A welding torch must give way when it strikes something, and return to the same place. This is the fixed half of its mount.

Datum: the face against an insulating plate on the robot's flange; distances run toward the torch.

- Plate: 25 mm recess, 2 mm deep; four M6 screws on a 40 mm circle at 45°; 6 mm dowel at 180° on that circle.
- The screws must stay insulated from this part. Their bushes have an 8.9 mm spigot 4.2 mm long and a 13 mm flange 1.5 mm thick. On each flange lie a 12 mm washer 1.6 mm thick and a button head 3.3 mm high.
- Torch arm: face at 12.5 mm. Three hardened domes of 5 mm radius on a 62 mm circle, the first at 105°, are to rest at 11 mm on circles 5 mm across.
- A spring plate with a 12 mm bore slides on the axis. A cap held by an M6 screw carries the spring and seats at 60 mm.
- Spring force: 600 N, rising to about 730 N.
- Spatter and dust; 400 a year.

The disc has to locate the torch again after every knock, so its seats must not wear. It is turned from 42CrMo4, which can be hardened round them.

The body is 72 mm across and 11 mm thick, which puts the seats' rims at the asked height. Each seat is a reamed 5 mm hole. A dome of 5 mm radius meets its rim at 30°, so it centres itself and can still climb out. Each seat carries 200 N.

A post 11.9 mm in diameter grows from the middle to 60 mm. It guides the spring plate and has an M6 thread 18 mm deep for the cap's screw. Made in one with the disc, it stays square to the seats.

The four screw holes are 9 mm, with 14 mm counterbores 6.5 mm deep for flange, washer and head, which take 6.4 mm. A 24.96 mm spigot and a dowel hole place the disc on the plate. The disc has no oiling hole: one midway between two seats would be 31 mm from each, and its oil would not reach them. The seats' edges lie 2.5 mm in from the rim, where a 1 mm oiling needle reaches them through the 1.5 mm gap over the arm.

The model, in CadQuery:

```python
"""Mount disc. z = 0 is the robot's flange and z points away from the torch: the face against the insulating plate is at z = -6, and distances from it run toward -z. Angles run from +X toward +Y."""

import cadquery as cq

PLAY, BIG_PLAY = 0.04, 0.1  # comes off the spigot's diameter, and off the post's
LEAD_IN = 0.5
PITCH = {3: 0.5, 4: 0.7, 5: 0.8, 6: 1, 8: 1.25, 10: 1.5, 12: 1.75}
POINT = 0.18  # the height of the drill's cone, by its diameter


def blind_hole(d, depth, core, run_on):
    """What the tools of a blind hole take away: the mouth is at z = 0 and the hole runs toward +z."""
    end = depth + run_on
    return (
        cq.Workplane("XZ")
        .polyline([(0, -1), (d / 2, -1), (d / 2, depth), (core / 2, depth), (core / 2, end), (0, end + POINT * core)])
        .close()
        .revolve(360, (0, 0), (0, 1))
    )


def tapped(m, depth):
    return blind_hole(m, depth, m - PITCH[m], 2 * PITCH[m])


def reamed(d, depth):
    return blind_hole(d, depth, d - 0.2, 1)


TOOL_PCD = 40
TOOL_RECESS = 25
BUSH_HOLE = 9
INSULATOR = 6
MOUNT_D = 72
MOUNT = 11
MOUNT_POST = 12
MOUNT_SUNK = 6.5
TORCH_ARM_ANGLE = 105
TORCH_ARM_THICK = 20
ARM_GAP = 1.5  # between disc and arm; it also keeps the arm off the insulated screws
SEAT_PCD = 62
SEAT_D = 5
CUSHION, CUSHION_SQUEEZE, MOUNT_CAP, MOUNT_CAP_FLOOR, POST_SUNK = 12, 3, 22, 5, 1.5  # the cushion is a foam ring against spatter, stuck under the arm
DISC_LOW = -INSULATOR - MOUNT
ARM_TOP = DISC_LOW - ARM_GAP
CAP_TOP = ARM_TOP - TORCH_ARM_THICK - CUSHION + CUSHION_SQUEEZE
SPRING_SEAT = CAP_TOP - MOUNT_CAP + MOUNT_CAP_FLOOR
POST_LOW = SPRING_SEAT - POST_SUNK

disc = (
    cq.Workplane("XY", origin=(0, 0, DISC_LOW))
    .circle(MOUNT_D / 2)
    .extrude(MOUNT)
    .faces(">Z")
    .chamfer(1)
    .faces("<Z")
    .chamfer(LEAD_IN)
    .faces("<Z")
    .workplane(origin=(0, 0, DISC_LOW))
    .polarArray(TOOL_PCD / 2, 45, 360, 4)
    .cboreHole(BUSH_HOLE, 14, MOUNT_SUNK)
)

post = (
    cq.Workplane("XY", origin=(0, 0, POST_LOW))
    .circle((MOUNT_POST - BIG_PLAY) / 2)
    .extrude(DISC_LOW - POST_LOW)
    .faces("<Z")
    .chamfer(LEAD_IN)
)

spigot = (
    cq.Workplane("XY", origin=(0, 0, -INSULATOR))
    .circle((TOOL_RECESS - PLAY) / 2)
    .extrude(1.5)
    .faces(">Z")
    .chamfer(LEAD_IN)
)

seat = reamed(SEAT_D, 3).val()
seats = (
    cq.Workplane("XY", origin=(0, 0, DISC_LOW))
    .polarArray(SEAT_PCD / 2, TORCH_ARM_ANGLE, 360, 3)
    .eachpoint(lambda loc: seat.moved(loc))
)
post_thread = tapped(6, 18).translate((0, 0, POST_LOW))
tool_pin = reamed(6, 6).rotate((0, 0, 0), (1, 0, 0), 180).translate((-TOOL_PCD / 2, 0, -INSULATOR))

result = disc.union(post).union(spigot).cut(seats).cut(post_thread).cut(tool_pin)
```
